- Two of these, mouth to mouth, take suction air from the top of an upright pipe over and down into a float cage inside a floor scrubber's tank. 6,000 a year.
- Datum: the pipe's top end, on its axis.
- Pipe and cage spigot: both 28 outside, 14 long to push on.
- The cage hangs beside the pipe, turned 30° from it about the line that joins the two elbows. Its seat has a 20 bore.
- A foam filter round the cage is 41 across and must clear the pipe.
- The tank's lid is 32 above the datum.
- 12 kPa of vacuum; wet air and detergent.
- Users pull the unit off by hand and rinse it.

Pulling off by hand, yet airtight, calls for a soft socket that grips by stretch. A TPE of about 85 Shore A does that, and is stiff enough not to collapse at 12 kPa. It can also be welded, which rubber can't.

The socket is moulded at 26.4 to 26.7 mm and stretches over the 28 mm pipe. A step inside stops the pipe after 14 mm.

The side mouth is moulded to end 18 mm from the socket's axis. The weld melts some 0.5 mm off each, which leaves 17.5 mm. Two elbows then set pipe and cage 35 mm apart. The filter starts 27 mm down the turned cage's axis, so it passes the pipe by 3.4 mm, and the lip of the pipe's socket, stretched to 34 mm across, by 0.4 mm. A mouth moulded at 17.5 mm would have nothing to spare for the weld: the pair would end up 34 mm apart, with the filter pressed about 0.5 mm into that lip. The mouth is round, 25 mm outside with a 20 mm bore to match the seat, so the pair can be welded at the 30° turn and one mould makes both.

The rounded top reaches 28 mm above the pipe's end, and that of the turned elbow 30.3 mm, which leaves 1.7 mm under the lid. The mould parts through both axes, with a slide for each bore.

The model, in build123d:

```python
"""Air elbow. Two of them, of 85 Shore A and hot-plate welded mouth to mouth, turn the air pipe down to the float's cage. The origin is where the axes cross, 13 above the pipe's top end."""

import math
from build123d import *

WALL = 2.5
PIN_DRAFT = 0.6
CUFF_STRETCH = 1.3  # what a rubber cuff or socket is smaller than its pipe
PIPE_D = 28
ELBOW_STOP, ELBOW_END, ELBOW_REACH, ELBOW_SPOUT = -13, -27, 17.5, 25  # from where the air elbow's axes cross; the reach is that of the welded mouth
WELD_MELT = 0.5  # what the hot plate melts off each mouth
CUT = Mode.SUBTRACT


def tan(a):
    return math.tan(math.radians(a))


def spot(axis, u, v, h):
    """A point at h along the axis; (u, v) are (y, z), (x, z) or (x, y)."""
    return Vector({"x": (h, u, v), "y": (u, h, v), "z": (u, v, h)}[axis])


def outline(corners, axis="z", h=0, inset=0):
    """A sketch across the axis from corners (u, v) or (u, v, radius), moved inward by inset."""
    pts = [Vector(c[0], c[1]) for c in corners]
    hand = math.copysign(1, sum(a.cross(b).Z for a, b in zip(pts, pts[1:] + pts[:1])))
    turns = []
    for k, c in enumerate(corners):
        a, b = (pts[k] - pts[k - 1]).normalized(), (pts[(k + 1) % len(pts)] - pts[k]).normalized()
        p = pts[k] + Vector(-a.Y - b.Y, a.X + b.X) * (hand * inset / (1 + a.dot(b)))
        bend = math.atan2(a.cross(b).Z * hand, a.dot(b))
        r = max(c[2] - math.copysign(1, bend) * inset, 0.4) if len(c) > 2 and c[2] else 0
        run = r * math.tan(abs(bend) / 2)
        arc = [p - a * run, p + (b - a).normalized() * (r / math.cos(bend / 2) - r), p + b * run] if r else [p]
        turns.append([spot(axis, q.X, q.Y, h) for q in arc])
    edges = []
    for here, there in zip(turns, turns[1:] + turns[:1]):
        if len(here) == 3:
            edges.append(Edge.make_three_point_arc(*here))
        if (there[0] - here[-1]).length > 1e-6:
            edges.append(Edge.make_line(here[-1], there[0]))
    return Face(Wire(edges))


def bosses(points, d, a, b, draft=0, axis="z", mode=Mode.ADD):
    """Round bosses from a to b, d across at a; they narrow toward b by the draft."""
    planes = [Plane(spot(axis, p[0], p[1], a), z_dir=spot(axis, 0, 0, b - a)) for p in points]
    tip = d / 2 - abs(b - a) * tan(draft)
    add([Solid.make_cone(d / 2, tip, abs(b - a), p) if draft else Solid.make_cylinder(d / 2, abs(b - a), p) for p in planes], mode=mode)


def holes(points, d, a, b, draft=0, axis="z"):
    bosses(points, d, a, b, draft, axis, CUT)


def turned(profile, mode=Mode.ADD):
    """Revolves a profile of (radius, z) about z."""
    revolve(outline(profile, "y"), Axis.Z, mode=mode)


def elbow_bore(mode):
    """The socket that stretches over a 28 mm pipe, and the way on from it."""
    bosses([(0, 0)], PIPE_D - CUFF_STRETCH - 0.3, ELBOW_STOP, ELBOW_END, -PIN_DRAFT, mode=mode)
    turned([(0, ELBOW_STOP), (12, ELBOW_STOP), (11.7, 12, 5.5), (0, 12)], mode)


with BuildPart() as elbow:
    turned([(0, ELBOW_END), (16.5, ELBOW_END), (16.5, ELBOW_STOP + 2), (15, ELBOW_STOP + 4), (15, 14.6, 8.5), (0, 15.2)])
    bosses([(0, 0)], ELBOW_SPOUT, 0, ELBOW_REACH + WELD_MELT, axis="x")
    elbow_bore(CUT)
    holes([(0, 0)], ELBOW_SPOUT - 2 * WALL, ELBOW_REACH + WELD_MELT, 0, PIN_DRAFT, "x")

result = elbow.part
```
